This panel closes the underside of a delivery drone's wing between the fuselage and a boom. Spanwise places are from the aircraft's centreline.

- It fills the wing from 172 to 565 mm, on the left and on the right.
- Its outside is the lower face of a NACA 4412 section with a constant 330 mm chord.
- It is bonded to 2 mm ribs at 176, 370 and 564 mm, and to the upper skin along the leading and trailing edges.
- The finished trailing edge is 2.25 mm thick, of which the upper skin takes 1 mm.
- Air load is about 200 Pa in cruise. It meets rain, salt and sun.
- The maker cannot laminate and does not buy steel moulds.
- 120 are needed a year.

The outside has to be true and the inside only has to meet glue. So I form polycarbonate sheet into a hollow mould, which shapes the outer face, then trim and paint it.

The trailing edge settles the thickness. Of its 2.25 mm the upper skin takes 1 mm; a second 1 mm skin leaves 0.25 mm for the glue. The panel covers the full 330 mm chord, and its leading edge leans slightly so that it leaves the mould.

Each end stops 0.08 mm short, so the panel is 392.8 mm long and its outer end butts against the boom's 30 mm rib without being forced. Its inner end is free: from there inward the wing is open below. The section is constant and nothing has to pass through it, so I keep it free of holes. The same panel then fits left and right, and one mould makes all 120.

The part in build123d (millimetres):

```python
"""Lower centre skin, from the fuselage to a boom.
Drawn about its own middle, which lies 368.5 from the aircraft's centreline: x runs along the span, y aft from the leading edge, z up."""

import math
from build123d import *

BUTT = 0.08
LEAN = 0.02  # half the draft of the skin at its leading edge
SIDES = (1, -1)  # left, right
Z = Vector(0, 0, 1)
ROOT_CHORD = 330
WING_FOIL = (0.12, 0.04)
SKIN, TRAILING_EDGE = 1, 2.25
BOOM_X, BOOM_RIB = 580, 30
CENTRE_X = BOOM_X - BOOM_RIB / 2
OPEN_X = 172


def foil_height(chord, foil, up, y, edge=TRAILING_EDGE):
    """A four-digit NACA section with a blunt trailing edge: the upper (1) or lower (-1) face, y behind the leading edge."""
    (thick, camber), u = foil, y / chord
    mean = camber * (u * (0.8 - u) / 0.16 if u < 0.4 else (1 - u) * (0.2 + u) / 0.36)
    half = 5 * thick * (0.2969 * u**0.5 - 0.126 * u - 0.3516 * u**2 + 0.2843 * u**3 - 0.1036 * u**4)
    return chord * (mean + up * half) + up * u * edge / 2


def foil_edge(chord, foil, up, wall=0, x=0, end=None, edge=TRAILING_EDGE, steps=16, butt=0):
    """That face as a curve across x, a wall's thickness inside, from the leading edge to end."""
    points = [Vector(x, wall, up * butt)]
    for k in range(1, steps + 1):
        y = (end or chord) * (k / steps) ** 2
        z = foil_height(chord, foil, up, y, edge)
        slope = (foil_height(chord, foil, up, y + 0.01, edge) - z) / 0.01
        points.append(Vector(x, y, z) + (Vector(0, slope, -1).normalized() if k < steps else -Z * math.hypot(1, slope)) * up * wall)
    ways = [Vector(0, 2 * LEAN, up) * (points[1] - points[0]).length, (points[-1] * 3 - points[-2] * 4 + points[-3]) / 2]
    return Edge.make_spline(points, ways, parameters=list(range(steps + 1)), scale=False)


def foil_skin(sections, foil, up, end=None):
    """The upper or lower skin through sections (x, chord)."""
    wires, first, last = [], sections[0][0], sections[-1][0]
    for x, chord in sections:
        outer, inner = (foil_edge(chord, foil, up, wall, x + BUTT * (first + last - 2 * x) / abs(last - first), end, butt=BUTT) for wall in (0, SKIN))
        wires.append(Wire([outer, Edge.make_line(outer @ 1, inner @ 1), inner, Edge.make_line(inner @ 0, outer @ 0)]))
    return Solid.make_loft(wires, ruled=len(wires) == 2)


with BuildPart() as part:
    add(foil_skin([(side * (CENTRE_X - OPEN_X) / 2, ROOT_CHORD) for side in SIDES], WING_FOIL, -1))

result = part.part
```
